The fixed end of a spray robot's forearm, in which the gun's head pivots. Datum: the pivot axis and the forearm's middle plane.

- Forearm: its flat end lies 40 mm behind the axis. It has four M5 threads, 24 mm to each side and 26 mm above and below the middle, and a slot 27 × 64 mm through which two belts arrive.
- Pulleys: two on the axis, 51 mm across their flanges, from 1 to 13 mm on each side of the middle.
- Bearings: on the left two 25 × 37 × 7, at 16 to 23 and 30 to 37 mm; on the right one 10 × 19 × 5, at 15 to 20 mm. The left pair is pressed onto one shaft, with a spacer between, and must not creep out.
- The head's flange turns 39 mm to the left.
- Each belt pulls up to 630 N. Low weight matters at the arm's tip.
- Solvent mist; 30 a year.

All the bearings must share one line, or the two shafts, one inside the other, would bind. So every seat is bored from the left face in one setting, in falling steps: 37, 33, 19 and 14 mm. The right side stays closed against mist.

The body is milled from 6061-T6, 70 mm wide and 70 mm high. Its left face, at 38 mm, clears the head's flange by 1 mm.

From the back a slot of 27 × 64 mm runs 68 mm deep. It continues the forearm's slot, leaves the pulleys 0.5 mm at each side and ends 2.5 mm in front of their flanges. Its 8.5 mm corners admit a stout cutter for that depth, but come within 0.25 mm of the outer flanges' edges at top and bottom. An 8 mm nose remains in front and ties the two bearing walls together.

Four M5 screws enter from the nose. Their heads are sunk 36 mm, so 50 mm screws reach the forearm.

A threaded M6 hole in the nose meets the gap between the left bearings; a set screw there stops the inner one's outer ring, and the shaft holds the other bearing with it.

The model, in OpenSCAD:

```openscad
// Wrist housing.

$fn = 96;
eps = 0.01;

CLEAR_5 = 5.5;  // ISO 273, medium
BEARING_6805 = [25, 37, 7];  // ISO 15: bore, outside, width
BEARING_6800 = [10, 19, 5];

// N7 round the bearing's outer ring.
function housing_fit(bearing) = bearing[1] - (bearing[1] > 30 ? 0.02 : 0.01);

WRIST_BACK = 40;
WRIST_SCREWS = [for (x = [-24, 24], z = [-26, 26]) [x, z]];
WRIST_SLOT = [27, 64];
WRIST_SLOT_RADIUS = 8.5;
WRIST_SLOT_DEPTH = 68;
WRIST_H = 70;
WRIST_NOSE = 36;
WRIST_NOSE_RADIUS = 12;
WRIST_X = [-38, 32];
WRIST_BORES = [[housing_fit(BEARING_6805), 22], [33, 38], [housing_fit(BEARING_6800), 58], [14, 59]];  // diameter and depth
LEAD_IN = 0.5;
RING_SCREW_X = -26;

module centred(size, radius) {
    offset(r = radius)
        offset(delta = -radius)
            square(size, center = true);
}

// Holes go down along -z from z = 0.
module hole(d, depth) {
    translate([0, 0, -depth])
        cylinder(d = d, h = depth + eps);
}

module counterbore(d, depth, wide, sunk) {
    hole(d, depth);
    hole(wide, sunk);
}

// bores: [diameter, depth], the widest first; its mouth has a lead-in.
module stepped_bore(bores) {
    for (b = bores)
        hole(b[0], b[1]);
    translate([0, 0, -LEAD_IN])
        cylinder(r1 = bores[0][0] / 2, r2 = bores[0][0] / 2 + LEAD_IN + eps, h = LEAD_IN + eps);
}

module wrist_outline() {
    hull() {
        translate([-WRIST_BACK, -WRIST_H / 2])
            square([WRIST_BACK, WRIST_H]);
        for (side = [-1, 1])
            translate([WRIST_NOSE - WRIST_NOSE_RADIUS, side * (WRIST_H / 2 - WRIST_NOSE_RADIUS)])
                circle(r = WRIST_NOSE_RADIUS);
    }
}

module on_nose_face() {
    translate([0, WRIST_NOSE, 0])
        rotate([-90, 0, 0])
            children();
}

module wrist_housing() {
    difference() {
        translate([WRIST_X[0], 0, 0])
            rotate([90, 0, 90])
                linear_extrude(height = WRIST_X[1] - WRIST_X[0])
                    wrist_outline();

        translate([0, WRIST_SLOT_DEPTH - WRIST_BACK, 0])
            rotate([90, 0, 0])
                linear_extrude(height = WRIST_SLOT_DEPTH + eps)
                    centred(WRIST_SLOT, WRIST_SLOT_RADIUS);

        // for two bearings 6805 and one 6800
        translate([WRIST_X[0], 0, 0])
            rotate([0, -90, 0])
                stepped_bore(WRIST_BORES);

        on_nose_face() {
            for (p = WRIST_SCREWS)
                translate(p)
                    counterbore(CLEAR_5, WRIST_BACK + WRIST_NOSE + eps, 10, 36);
            translate([RING_SCREW_X, 0, 0])
                hole(6, WRIST_NOSE);
        }
    }
}

wrist_housing();
```
